One gloved finger opens the lid of a laboratory instrument by pressing a round button with a bar below it. Datum: the front panel's outer face, at the button's centre; mm.
- Opening in the trim, which stands 2 proud: 33.8 across round the button, then 23.5 wide down to 98 below.
- The button is fixed to a flat steel rocker plate, 26 behind the datum, 44 wide and reaching 92 down. The plate has 3.4 holes on the centreline at 0 and 30 below, reached from behind.
- The rocker turns 2.7 degrees about an axis 84 below and 17 behind the datum.
- A spring post's head, 7 across, stands 3 forward of the plate, 56 below.
- Opening takes about 12 N; the button must survive a push of 100 N.
- Wiped with 70% ethanol.
- 1,000 a year.

A finger pad, a long bar and posts that reach 26 mm back to the rocker make one compact die casting. Zinc fills its 2 mm walls and holds M3 threads without inserts. Nickel plating takes the wiping.

The pad is 31 mm across and stands 6 mm proud. At 84 mm from the axis, 2.7 degrees move it 84 x sin 2.7° = 4 mm, so it ends level with the trim. It also rises about 1 mm, which the 1.4 mm gap round it allows.

Two posts are tapped for screws from behind, on the centreline at 0 and 30 mm. The upper one stands right behind the pad: 100 N on its 21 mm² tip is 5 MPa. A third post, 74 mm down, has no screw. It rests on the plate and supports the lower part of the bar, 11 mm clear of the spring post's head. The posts have 1 degree of draft and short cores. Six shallow rings mark the pad.

CAD program (CadQuery, mm):

```python
"""Button. Screwed to the rocker on two posts. Drawn face up: z points out of the front panel, y up along it."""

import cadquery as cq

FRONT = -150
STEP_FRONT = -124
BUTTON_D = 31
BUTTON_PROUD = 6
BAR_W = 21.5
BAR_L = 97

FOOT = FRONT - STEP_FRONT  # the posts reach back to the rocker plate


def button_body(inset=0):
    bar = (
        cq.Workplane("XY", origin=(0, (inset - BAR_L) / 2, -2))
        .sketch()
        .rect(BAR_W - 2 * inset, BAR_L - inset)
        .vertices()
        .fillet(4 - inset)
        .finalize()
        .extrude(5.5 - inset, taper=3)
        .faces(">Z")
        .edges()
        .fillet(1.5 - inset / 2)
    )
    disc = (
        cq.Workplane("XY", origin=(0, 0, -2))
        .circle(BUTTON_D / 2 - inset)
        .extrude(BUTTON_PROUD + 2 - inset, taper=3)
        .faces(">Z")
        .edges()
        .fillet(0.8)
    )
    return bar.union(disc)


heads = [(0, 0), (0, -30)]
foot = cq.Workplane("XY", origin=(0, 0, FOOT))

button = button_body().cut(button_body(2))

# Drafted posts, ending inside the wall of the disc and of the bar
button = button.union(foot.circle(3).extrude(BUTTON_PROUD - 1 - FOOT, taper=-1))
button = button.union(foot.pushPoints([(0, -30), (0, -74)]).circle(3).extrude(2.5 - FOOT, taper=-1))

# The last post is only cored, the other two are tapped M3
button = button.cut(foot.center(0, -74).circle(1.2).extrude(9, taper=1))
button = button.cut(foot.pushPoints(heads).circle(3 / 2).extrude(8))
button = button.cut(foot.pushPoints(heads).circle(2.5 / 2).extrude(8 + 1.5))

# Ring grooves in the face
grooves = (
    cq.Workplane("XZ")
    .pushPoints([(2.1 * ring, BUTTON_PROUD + 0.6) for ring in range(1, 7)])
    .circle(1)
    .revolve(360, (0, 0, 0), (0, 1, 0))
)
button = button.cut(grooves)

result = button
```
